The planet carrier is the output of a hip gearbox: it gathers the push of three planets and turns the leg's arm. Its gear-side face is the datum.

Three steel planet pins with 5.03 mm shanks, pressed in, stand on a 38.4 mm circle, each pushed sideways by 740 N at 4.5 mm in front of that face. The shanks run right through and on into the arm. A bearing of 50 mm bore, 8 mm wide, sits from 1.5 to 9.5 mm; its inner ring is 55.6 mm outside. The housing round the first 1.5 mm is bored to 62.

On the far side, a 55 mm plate holds that ring with three M3 screws on the pins' circle, midway between the pins. The arm is clamped over the plate by six M4 screws on a 24 mm circle, at 3.1 kN each, and centres itself on the pins' ends, which sit in tight holes. Its 13.7 mm pilot only guides it in, and reaches to 2.5 mm from the datum. Peak torque is 41 N m. Make four a year.

Pins that stand out on one side try to lever their holes open. Over a 9.5 mm seat, 740 N at 4.5 mm ahead of the face gives about 107 MPa at the hole's mouth. Aluminium 7075-T6 would bear that alone well below its yield of about 500 MPa, and is far lighter than steel. But plain 5 mm holes would grip the 5.03 mm shanks too hard: the 0.03 mm of interference alone would bring the metal round them to about 450 MPa, and the planets' push comes on top. So the three pin holes are reamed to 5.02 mm; the 0.01 mm that is left still holds the pins, at about 150 MPa.

The body is turned, then drilled, reamed and tapped on the mill about the bearing's seat, so pins and bearing share one centre. The seat is 50.02 mm, a light press in the ring. A 54 mm shoulder, 1.5 mm thick, stops the ring and stays inside its 55.6 mm land, so it never touches the part that stands still.

A 14 mm bore takes the arm's pilot. All twelve holes run through. The M4 threads keep 3 mm of metal to the bore, and the pin holes 3.3 mm to the seat.

The model, in FreeCAD:

```python
"""Planet carrier. Its gear-side face, the datum, lies at z = 52.5, and z runs toward the arm."""

import math
import FreeCAD as App
import Part
from FreeCAD import Vector

MODULE = 0.8
SUN_TEETH = 12
PLANET_TEETH = 36
PLANET_CIRCLE = MODULE * (SUN_TEETH + PLANET_TEETH)
GEAR_Z, GEAR_W, PLANET_W = 43.5, 9, 8
PIN_HOLE_D = 5.02  # reamed: 0.01 under the pins' shanks
SHIM_T = 0.5
MAIN_BEARING = (50, 66, 8)
MAIN_BEARING_Z = 54
FLANGE_D = 55
OUTPUT_CIRCLE, CARRIER_BORE = 24, 14
BEARING_PRESS = 0.01
PLANET_Z = GEAR_Z + (GEAR_W - PLANET_W) / 2
CARRIER_Z = PLANET_Z + PLANET_W + SHIM_T
NOSE_Z = MAIN_BEARING_Z + MAIN_BEARING[2]
Z = Vector(0, 0, 1)


def polar(r, angle):
    return r * math.cos(math.radians(angle)), r * math.sin(math.radians(angle))


def circle_of(d, count, start=0):
    return [polar(d / 2, start + 360 * k / count) for k in range(count)]


def turned(profile):
    points = [Vector(r, 0, z) for r, z in profile]
    face = Part.Face(Part.makePolygon(points + points[:1]))
    return face.revolve(Vector(0, 0, 0), Z, 360)


PLANET_PINS = circle_of(PLANET_CIRCLE, 3)
FLANGE_SCREWS = circle_of(PLANET_CIRCLE, 3, 60)
OUTPUT_SCREWS = circle_of(OUTPUT_CIRCLE, 6, 30)
MAIN_JOURNAL_R = MAIN_BEARING[0] / 2 + BEARING_PRESS
PLANET_CARRIER = [
    (CARRIER_BORE / 2, CARRIER_Z), (FLANGE_D / 2 - 0.5, CARRIER_Z), (FLANGE_D / 2 - 0.5, MAIN_BEARING_Z), (MAIN_JOURNAL_R, MAIN_BEARING_Z), (MAIN_JOURNAL_R, NOSE_Z - 0.4),
    (MAIN_JOURNAL_R - 0.4, NOSE_Z), (CARRIER_BORE / 2, NOSE_Z)]

carrier = turned(PLANET_CARRIER)
for places, d in ((PLANET_PINS, PIN_HOLE_D), (FLANGE_SCREWS, 3), (OUTPUT_SCREWS, 4)):
    for x, y in places:
        carrier = carrier.cut(Part.makeCylinder(d / 2, NOSE_Z, Vector(x, y, CARRIER_Z), Z))

result = carrier
Part.show(result)
```
